A motor's rotor is balanced by adding putty at both ends of its core. Something there has to hold that putty at up to 3,000 rpm.

- The shaft seat is knurled, 32.06 across.
- The core is 66 across, a laminated stack with magnets glued round its outside; their flux must not be bridged at the ends.
- Ten 10 mm windows run through the core, evenly spaced on a 46 mm circle.
- At the front, the shaft's collar leaves exactly 3 mm in front of the core. The same piece should serve at the rear.
- Putty may be needed at any angle.
- It is pressed on with the core, and takes the pressing force at the collar.
- Two a motor, 40,000 a year.

A flat ring 3 mm thick fills the space between collar and core, and is simply pierced and blanked from S235. Being symmetrical, it fits either end either way round.

The bore is 32, so it grips the knurl with 0.06 mm of interference.

The outside is 66, the same as the core. A larger steel ring would lie across the ends of the magnets and short their flux.

Ten 6 mm holes on a 52 mm circle take the putty. Each holds 85 mm³ within the ring's thickness. They lie 36° apart, so a correction is never more than 18° from a hole. The hole's outer wall holds the putty against the spin, with 4 mm of steel left outside it.

The holes have no floor of their own. Over the core's windows, putty can go on into the core for a larger correction, and the window's outer wall, 28 mm from the axis, holds it there. Midway between the windows the core shuts the holes, and 85 mm³ is all that each takes. The round bore doesn't set the ring's angle, so the pressing tool must line up the holes with the windows.

CAD program (FreeCAD, mm):

```python
"""Balance ring."""

import FreeCAD as App
import Part
from FreeCAD import Vector

CORE_SEAT_D = 32
POLES = 10
BALANCE_D, BALANCE_T, BALANCE_HOLE, BALANCE_PCD = 66, 3, 6, 52  # no larger than the core, or the rings would short the magnets


def annulus(outside, bore, height):
    ring = Part.makeCylinder(outside / 2, height)
    return ring.cut(Part.makeCylinder(bore / 2, height))


ring = annulus(BALANCE_D, CORE_SEAT_D, BALANCE_T)
hole = Part.makeCylinder(BALANCE_HOLE / 2, BALANCE_T, Vector(BALANCE_PCD / 2, 0, 0))
holes = [hole.rotated(Vector(0, 0, 0), Vector(0, 0, 1), i * 360 / POLES) for i in range(POLES)]

result = ring.cut(holes)
Part.show(result)
```
